- Holds a lift's servo motor under a deck and lets its toothed belt be tensioned. Datum: the driven screw's axis and the deck's underside; x points to the motor.
- Motor: 60 mm square, 1.4 kg, axis at x 111. Its face lies level with the deck's underside and its shaft points down; it comes from above through a cut-out. Pilot 50 x 3, four M5 screws on a 70 circle at 45°.
- Deck: slots for M6 screws from above at x 68 and 92, y ±40, which allow 4 mm of travel toward the screw.
- Two 20 mm posts hold the deck up at x 90, y ±58.
- A 94 mm round brake surrounds the driven screw.
- Peak belt pull: 180 N.
- Reached through a hatch on the motor's side.
- 400 a year; dry, inside a cover.

The motor has to slide, be pushed outward against the belt, and then be clamped. One flat plate under the deck does all three.

It is 10 mm steel, laser-cut, tapped in a jig and zinc-plated. The pilot's hole is 50.4 mm. Four M5 threads hold the motor and four M6 threads take the clamping screws, so no nuts are needed below.

The body is 92 mm wide and passes between the posts, which are 96 mm apart. Its inner edge at x 55 still clears the brake by 4 mm when the motor is slid fully in.

Two wings reach out to y ±66 on the hatch's side of the posts. An M6 thread runs through each, in the middle of the plate's edge and in line with a post. Screws driven from the hatch bear on the posts and jack the motor outward. Each thread is 20 mm long, and the 10 mm plate leaves 2 mm of steel above and below it.

The part in CadQuery (millimetres):

```python
"""Motor plate. x = 0 is the ball screw's axis, z = 0 the plate's underside; the deck's underside is at z = 10."""

import cadquery as cq

DECK_GRID = (180, 116, 2, 2)
MOTOR_X = 111
MOTOR_PILOT = 50
MOTOR_SCREWS = (5, 4, 70)  # m, count, circle
SLED = 10
SLED_L = 88
SLED_W = 92
SLED_X = 99
SLED_WING = 20
SLED_GRID = (24, 80, 2, 2)
SLED_SCREW_X = 80
WING_X = 116

m, count, circle = MOTOR_SCREWS

wing = (
    cq.Workplane("XY", origin=(WING_X, 0, 0))
    .rect(SLED_WING, DECK_GRID[1] + 16)
    .extrude(SLED)
)

plate = (
    cq.Workplane("XY", origin=(SLED_X, 0, 0))
    .rect(SLED_L, SLED_W)
    .extrude(SLED)
    .union(wing)
    .edges("|Z")
    .fillet(2)
    # motor pilot and screws
    .faces(">Z")
    .workplane(origin=(MOTOR_X, 0, 0))
    .hole(MOTOR_PILOT + 0.4)
    .polarArray(circle / 2, 180 / count, 360, count)
    .hole(m)
    # sled screws
    .faces(">Z")
    .workplane(origin=(SLED_SCREW_X, 0, 0))
    .rarray(*SLED_GRID)
    .hole(6)
)

# jack screws, along x through the wings
jacks = (
    cq.Workplane("YZ", origin=(WING_X - SLED_WING / 2, 0, SLED / 2))
    .pushPoints([(-DECK_GRID[1] / 2, 0), (DECK_GRID[1] / 2, 0)])
    .circle(6 / 2)
    .extrude(SLED_WING)
)

result = plate.cut(jacks)
```
